A model excavator has a shallow box between its tracks, and this is the floor of that box: ten a year, with x along the tracks and y across them from the slew axis. Two 3 mm brass webs stand on it, centred at x ±61.5, with tongues that reach 2 mm down between |y| 40 and 60; brass track frames close it at y ±89, and two motor controllers of 24 x 12 x 5 mm lie on it at (22, ±68). From below, the fitter drives eight M4 cap screws with 7 mm heads on an 83 mm circle and lifts in a slip ring with a 44 mm flange, while in use the floor is the box's lower flange, 36 mm under the upper one, against 21 N m when the machine tips onto one track.

The floor has to tie the webs together and still let the fitter through. Brass sheet suits the brass neighbours, because all of them take soft solder from a torch. At 2 mm the tongues end flush with the underside.

The plate is 130 x 178 mm. It reaches the track frames and stands 2 mm outside the webs, which leaves a ledge for a solder fillet. Four slots of 3.2 x 20.2 mm give the tongues 0.1 mm all round, so the webs locate themselves.

One 95 mm hole serves all eight screws, with 2.5 mm outside their heads, and it passes the slip ring too. It leaves 35 mm of width at the middle. The flange force is 21 / 0.036 = 580 N, which on 70 mm² is 8 MPa. A laser cuts the whole part flat, with no bend.

The part in CadQuery (millimetres):

```python
"""Centre floor."""

import cadquery as cq

PLATE = 2  # thickness of the floor
THICK = 3  # thickness of the webs
TAB_PLAY = 0.1  # round a finger in its notch or slot
TRACK_Y = 103
FRAME_HALF = 14
CENTRE_X = 65
WEB_X = 61.5
WEB_TABS = (40, 60)  # in slots of the floor
CENTRE_HALF = TRACK_Y - FRAME_HALF
SLEW_OD = 95

floor = (
    cq.Workplane("XY")
    .box(2 * CENTRE_X, 2 * CENTRE_HALF, PLATE, centered=(True, True, False))
    .faces(">Z")
    .workplane()
    .hole(SLEW_OD)  # way for the key to the slew screws
    .rarray(2 * WEB_X, sum(WEB_TABS), 2, 2)
    .rect(THICK + 2 * TAB_PLAY, WEB_TABS[1] - WEB_TABS[0] + 2 * TAB_PLAY)
    .cutThruAll()
)

result = floor
```
